A power board lies flat in the open belly of a delivery robot that drives through rain. It needs a cover that keeps drips off and lets its leads out. Datum: the middle of the board's top face; x right, y forward.

1. The board is 116 x 84 x 1.6 with corner holes 107 x 75 apart. It stands 8 mm above a floor plate. Its parts are 11 high.
2. Leads up to 8 mm thick rise from the sockets and turn outward 28 to 46 mm above the board. Forward: x 8, 23 and 46. Left: y 30 and -14. Rearward: x -16, 2, 24 and 42.
3. Room: 48 rearward, 65 to the right, 69 to the left, 52 forward, where motor cables rise, and 68 upward, where one of them crosses.
4. It must lift off for service with the leads still plugged in. The floor plate is lowered first, on 150 of slack in the leads.
5. Forty a year.

Nine leads in three directions make a shape that would be slow to fold from sheet. At forty a year it is printed in PA12 powder, roof down, with 2 mm walls.

The inside is 119 x 87, which leaves 1.5 mm round the board. The skirt hangs 7 mm below the board's top face, so water running down the wall drips off below the board's underside.

The roof's inner face is 55 mm above the board. The highest lead turns out at about 46 and is 8 thick, so its top is near 50. Each lead has a slot 10 mm wide, up to 52, and open at the bottom. The hood can therefore be lifted straight off over plugged-in leads once the floor plate is lowered. In place it has only 11 mm above it, and its skirt must rise 62 to clear the standoffs that carry it. The roof itself has no openings except four 3.4 mm screw holes in line with the board's own. Their M3 x 6 screws go into four M3 standoffs, 55 mm long, which stand on the board's corners and carry the roof. Outside it measures 123 x 91 and its top is at 57, inside the room on every side.

The hood alone does not keep all water off. The leads slope down to their sockets as they pass the slots, so water can run in along them. The wiring's designer is therefore asked to lay each lead that comes down from higher up so that it first dips 10 mm below the height at which it enters the hood, and the water drips off outside. Drops from the head of a slot can still land on a lead, so the board's designer is asked for a protective lacquer on the board, with its sockets masked, and the plugs are filled with silicone grease when they are plugged in. The robot stays out of the rain until all three are done.

The model, in CadQuery:

```python
"""Board hood. It sheds rain off the power board, whose top is z = 0. Each lead leaves through a slot; those from higher up must first dip 10 outside it."""

import cadquery as cq

POWER_BOARD = (116, 84)
POWER_SOCKETS = {"J1": (-40, 30), "J2": (8, 34), "J3": (42, -35), "J4": (24, -35), "J5": (2, -35), "J6": (46, 22.5), "J7": (23, 32), "J8": (-52, -14), "J9": (-16, -35)}
HOOD_T, HOOD_PLAY, HOOD_PILLAR, HOOD_SKIRT, HOOD_SLOT = 2, 1.5, 55, 7, (10, 52)
BOARD_INSET = 4.5
CLEAR = {3: 3.4, 4: 4.5, 5: 5.5, 6: 6.6, 8: 9}  # ISO 273 medium
LEFT = (-1, 0)
FORE = (0, 1)
AFT = (0, -1)


def upward(margin, z0, z1):
    """Extrudes the board's rounded plan, grown by margin, from z0 to z1."""
    return (
        cq.Workplane("XY", origin=(0, 0, z0))
        .rect(POWER_BOARD[0] + 2 * margin, POWER_BOARD[1] + 2 * margin)
        .extrude(z1 - z0)
        .edges("|Z")
        .fillet(3 + margin)
    )


hood = upward(HOOD_PLAY + HOOD_T, -HOOD_SKIRT, HOOD_PILLAR + HOOD_T).cut(
    upward(HOOD_PLAY, -HOOD_SKIRT, HOOD_PILLAR)
)
hood = (
    hood.faces(">Z")
    .workplane(origin=(0, 0, HOOD_PILLAR + HOOD_T))
    .rect(POWER_BOARD[0] - 2 * BOARD_INSET, POWER_BOARD[1] - 2 * BOARD_INSET, forConstruction=True)
    .vertices()
    .hole(CLEAR[3])
)
for way, sockets in ((FORE, ("J2", "J6", "J7")), (LEFT, ("J1", "J8")), (AFT, ("J3", "J4", "J5", "J9"))):
    size = (30, HOOD_SLOT[0]) if way[0] else (HOOD_SLOT[0], 30)
    spots = [(POWER_SOCKETS[name][0] + 15 * way[0], POWER_SOCKETS[name][1] + 15 * way[1]) for name in sockets]
    hood = hood.cut(
        cq.Workplane("XY", origin=(0, 0, -HOOD_SKIRT))
        .pushPoints(spots)
        .rect(*size)
        .extrude(HOOD_SKIRT + HOOD_SLOT[1])
    )

result = hood
```
